A magnet's armature has to hang under the moving top plate of a vibratory drive. The datum is the corner where the plate's flat underside meets the upright face of a block, which ends 13 mm down; x runs out from that face and depth runs down. The plate is 5 mm thick, with countersunk holes for two M4 × 12 screws at x = 4 mm, 11 mm apart. The armature is 20 mm wide, 30 mm high and 5 mm thick; its back lies at x = 8 and its centre at 16 mm depth, where it has two M3 threads 11 mm apart. An M4 earth lug, 8 mm wide, comes from below to the side away from the armature, 24.5 mm deep and 4.5 mm off centre. A bar lies 33 mm deep. The magnet pulls with 15 N, 140 times a second; 200 brackets are needed a year.

A plain block does this job: 20 mm wide like the armature, 8 mm thick and 29.5 mm long, sawn from bright flat bar of S235. Its back rests on the block's face, which squares it up. Only the head needs facing, because that surface sets how the armature hangs.

Bending is slight: 15 N × 16 mm on a 20 × 8 mm section gives about 1 MPa. The threads need the thickness. An M4 thread in the top edge leaves 2 mm of steel on each side. It is 9.5 mm deep, for a screw that enters by 7 mm.

Two 3.4 mm holes pass the armature's screws. Below them an M4 thread takes the earth lug. The bracket runs 5 mm past that thread's centre, so the lug's palm lies fully on steel, and it still clears the bar by 3.5 mm. Zinc plating keeps the earth contact sound.

The model, in build123d:

```python
"""Armature bracket 100. Hangs in the corner between the top plate's underside and its block.

Drawn in its place in the drive: that corner, the brief's datum, lies at x = -19.8, z = 55, and z runs up.
"""

from dataclasses import dataclass
from math import cos, radians, sin, tan
from build123d import *

TAP_DRILL = {3: 2.5, 4: 3.3, 5: 4.2, 6: 5, 8: 6.8}
CLEARANCE = {3: 3.4, 4: 4.5, 5: 5.5, 6: 6.6, 8: 9}
RUN_OUT = {3: 1.5, 4: 1.2, 5: 1.5, 6: 3}  # drilled beyond a blind thread, which itself runs two pitches or more past its screw's tip
LEAN = 15  # of the leaves, from upright
SLOPE, COS, SIN = tan(radians(LEAN)), cos(radians(LEAN)), sin(radians(LEAN))
LIMIT_PLAY = 0.8
AIR_GAP = 0.8
GAP_TRAVEL = 1  # each way, of the mount screws in their slots
NOTCH_PLAY = 1  # each side of a leaf in the base
TOP_X = 3  # middle of the top plate's rail screws
MOUNT_FACE = 18  # where the magnet's foot bears
MOUNT_SCREW_X = 24
BRACKET_T = 8  # the armature bracket's thickness
BRACKET_TOE = 13.5  # its end under the magnet's axis
BRACKET_SCREW, BRACKET_THREAD = (4, 12), 9.5  # two hang it from the top plate
FLUX_GROOVE = (12, 4)  # width and depth, across the counterweight bar under the armature
COIL_SETBACK = (0.5, 1)  # behind the poles, clear of the feeler gauge, and ahead of the core's yoke
COIL_SOLE = 1.5
CLIP_BORE = 4  # the P-clip squeezes the sheath by a fifth
CLIP_T = 1.2
EARTH_SCREW = (4, 10)
LUG_REACH = 14
LUG_D = 4.2
BOND_BEND = 9
BOND_RUN = LUG_REACH + BOND_BEND  # from a lug's screw to where its wire stands upright
COUNTER_BOND = (-26, -4)  # the screw under the counterweight bar
TOP_BOND = (4.5, 8.5)  # the screw on the armature bracket: its y, and how far it lies under the magnet's axis
BOND_TURNS = (35, 215)  # of the two lugs under the base


@dataclass(frozen=True)
class Drive:
    """A size of drive. Its origin is the middle of the base plate's top; its pieces are drawn in place."""
    size: int
    height: float
    base_l: float
    base_w: float
    base_t: float  # the counterweight bar is as thick
    level_pitch: tuple
    level_screw: tuple  # screws are (thread, length)
    limit_screw: tuple
    earth_x: float  # of the host's earth screw
    top_l: float
    top_w: float
    top_t: float
    shoulder: float  # from the left upper bolt row, along the seat, to the top plate's nose
    rail_xs: tuple  # screw rows, from their middle
    rail_y: float
    rail_h: float
    rail_screw: tuple
    rail_entry: float  # of that screw in the top plate
    rail_thread: float
    rail_pin_xs: tuple
    span: float  # between the spring seats
    lean_x: float  # middle of that span at z = 0
    bar_z: float
    upper_z: float  # upper bolt row
    side_z: tuple
    side_t: float
    side_pitch: float
    side_screw: tuple
    side_thread: float
    window: tuple  # over the air gap: width, height, z
    lead_x: float  # of the bush
    lead_z: float
    outlet_y: float  # at which the lead leaves the coil
    clip_at: tuple  # the coil's screw that holds the clip
    clip_turn: float  # the way that the clip's legs point
    leaf_w: float
    leaf_t: float
    shim_t: float  # isolation leaves and spacers
    clamp_h: float
    clamp_t: float
    bolt_pitch: float
    pack_bolt: tuple
    base_bolt: tuple
    bolt_thread: float
    block_h: float  # the top plate's two spring seats
    block_l: float  # of the right one
    armature_t: float
    armature_w: float
    armature_pitch: float
    armature_screw: tuple
    axis_z: float  # of the magnet
    core: tuple  # E core: height, depth, stack
    core_leg: float
    core_window: tuple  # depth, height
    coil_bolt: tuple  # two come up through the counterweight bar, and draw the coil's body down on it
    coil_bolt_at: tuple  # of one; the other is its mirror image
    foot: tuple  # the magnet's: thickness, width, height
    foot_pitch: float
    foot_screw: tuple
    mount_l: float
    mount_h: float
    mount_z: float
    mount_pitch: float
    mount_screw: tuple
    mount_thread: float
    hertz: float  # pulls a second, nominal
    amps: float
    turns: int
    pull: float  # newtons at the peak
    grams: tuple  # core, coil, armature
    payload: float  # kg of parts on the rail

    def middle(self, z):
        return self.lean_x + z * SLOPE

    def seat_x(self, end, z):
        return self.middle(z) + end * self.span / 2

    def seat(self, end, z):
        """The spring seat at height z, at the left (-1) or right (1) end: x across the drive, z out of the face."""
        return Plane((self.seat_x(end, z), 0, z), x_dir=(0, end, 0), z_dir=(end * COS, 0, -end * SIN))

    def slanted(self, z0, z1):
        """Side view of what reaches from seat to seat between two heights."""
        return [(self.seat_x(end, z), z) for end, z in ((-1, z0), (1, z0), (1, z1), (-1, z1))]

    lower_z = property(lambda d: -d.base_t / 2)
    top_z = property(lambda d: d.height - d.base_t)
    under_z = property(lambda d: d.top_z - d.top_t)
    block_z = property(lambda d: d.under_z - d.block_h)
    notch_w = property(lambda d: d.leaf_w + 2 * NOTCH_PLAY)
    pole_x = property(lambda d: MOUNT_FACE - d.foot[0] - d.core[1])
    bracket_x = property(lambda d: d.pole_x - AIR_GAP - d.armature_t)
    block_x = property(lambda d: d.seat_x(1, d.upper_z) - d.block_l)
    leg_x = property(lambda d: d.bracket_x - BRACKET_T)
    bar_top = property(lambda d: d.bar_z + d.base_t / 2)
    sole_z = property(lambda d: d.bar_top + COIL_SOLE)
    coil_x = property(lambda d: d.pole_x + COIL_SETBACK[0])
    coil_end = property(lambda d: d.pole_x + d.core_window[0] - COIL_SETBACK[1])
    coil_holes = property(lambda d: [(d.coil_bolt_at[0], side * d.coil_bolt_at[1]) for side in (-1, 1)])
    mount_back = property(lambda d: MOUNT_FACE + d.mount_l)
    outlet = property(lambda d: (d.outlet_y, d.sole_z + CLIP_T + CLIP_BORE / 2))
    groove_x = property(lambda d: d.bracket_x + d.armature_t / 2)
    grooved = property(lambda d: d.axis_z - d.core[0] / 2 - d.bar_top < FLUX_GROOVE[1])
    bracket_holes = property(lambda d: [(d.bracket_x - BRACKET_T / 2, y) for y in pair(d.armature_pitch)])
    rail_holes = property(lambda d: [(TOP_X + x, y) for x in d.rail_xs for y in (-d.rail_y, d.rail_y)])
    side_holes = property(lambda d: [(d.middle(d.bar_z) + k * d.side_pitch, d.bar_z) for k in (-1, 0, 1)])
    mount_holes = property(lambda d: [(MOUNT_SCREW_X, d.mount_z + z) for z in pair(d.mount_pitch)])
    rail_pins = property(lambda d: [(x, 0) for x in d.rail_pin_xs])
    top_bond = property(lambda d: (TOP_BOND[0], d.axis_z - TOP_BOND[1]))
    drops = property(lambda d: [(COUNTER_BOND[0] + BOND_RUN, COUNTER_BOND[1]), (d.leg_x - LUG_D / 2, TOP_BOND[0])])  # where the bonding wires pass the base
    bond_holes = property(lambda d: [(x - BOND_RUN * cos(radians(turn)), y - BOND_RUN * sin(radians(turn))) for (x, y), turn in zip(d.drops, BOND_TURNS)])
    limit_hole = property(lambda d: d.limit_screw[0] + 2 * LIMIT_PLAY)
    nose_x = property(lambda d: d.seat_x(1, d.top_z) - d.top_l)
    shoulder_z = property(lambda d: d.upper_z + d.shoulder * COS)
    window_at = property(lambda d: (d.pole_x - AIR_GAP / 2, d.window[2]))
    mount_slot = property(lambda d: (d.mount_screw[0] + 2 * GAP_TRAVEL, CLEARANCE[d.mount_screw[0]]))


SMALL = Drive(
    size=100, height=70, base_l=104, base_w=55, base_t=10, level_pitch=(90, 43), level_screw=(5, 70),
    top_l=96, top_w=34, top_t=5, shoulder=5, rail_xs=(-32.5, -25.5, 32.5), rail_y=10.5, rail_h=8, rail_screw=(3, 12),
    span=80, lean_x=-4, bar_z=17, upper_z=47,
    side_z=(8, 53), side_t=6, side_pitch=28, side_screw=(4, 10), side_thread=6.5, window=(6, 14, 36), lead_x=34.5, lead_z=27,
    leaf_w=32, clamp_h=9, clamp_t=4, bolt_pitch=17, pack_bolt=(4, 12), base_bolt=(4, 10),
    leaf_t=0.5, shim_t=0.3, bolt_thread=8.5, limit_screw=(6, 25),  # resonance at 139 to 149 Hz, by the rail's mass; driven 4% under it
    rail_entry=4.5, rail_thread=5.5, rail_pin_xs=(-35, 28), earth_x=20,
    block_h=13, block_l=16,  # upper spring seats
    armature_t=5, armature_w=20, armature_pitch=11, armature_screw=(3, 12),  # armature
    axis_z=39, core=(30, 20, 16), core_leg=7, core_window=(16.5, 8), foot=(4, 31, 12), foot_pitch=25, foot_screw=(3, 12),  # magnet
    coil_bolt=(3, 14), coil_bolt_at=(6, 12),  # its coil
    mount_l=12, mount_h=22, mount_z=40.5, mount_pitch=15, mount_screw=(4, 12), mount_thread=7,  # its mount
    outlet_y=-12.5, clip_at=(24.5, 7.5), clip_turn=180,  # the lead's way
    hertz=140, amps=0.05, turns=6400, pull=15, grams=(52, 40, 23), payload=0.05)  # ratings
DOWN = (Align.CENTER, Align.CENTER, Align.MAX)


def pair(pitch):
    return (-pitch / 2, pitch / 2)


def blind_thread(size, depth):
    """A tapped hole under each of the current locations."""
    Cylinder(size / 2, depth, align=DOWN, mode=Mode.SUBTRACT)
    Cylinder(TAP_DRILL[size] / 2, depth + RUN_OUT[size], align=DOWN, mode=Mode.SUBTRACT)


d = SMALL

with BuildPart() as bracket:
    with Locations((d.bracket_x, 0, d.under_z)):
        Box(BRACKET_T, d.armature_w, d.under_z - d.axis_z + BRACKET_TOE, align=(Align.MAX, Align.CENTER, Align.MAX))
    with Locations(Pos(0, 0, d.under_z)), Locations(*d.bracket_holes):
        blind_thread(BRACKET_SCREW[0], BRACKET_THREAD)
    with Locations(Plane.YZ.offset(d.bracket_x)):
        with Locations(*((y, d.axis_z) for y in pair(d.armature_pitch))):
            Hole(CLEARANCE[d.armature_screw[0]] / 2)
        with Locations(d.top_bond):
            Hole(EARTH_SCREW[0] / 2)

result = bracket.part
```
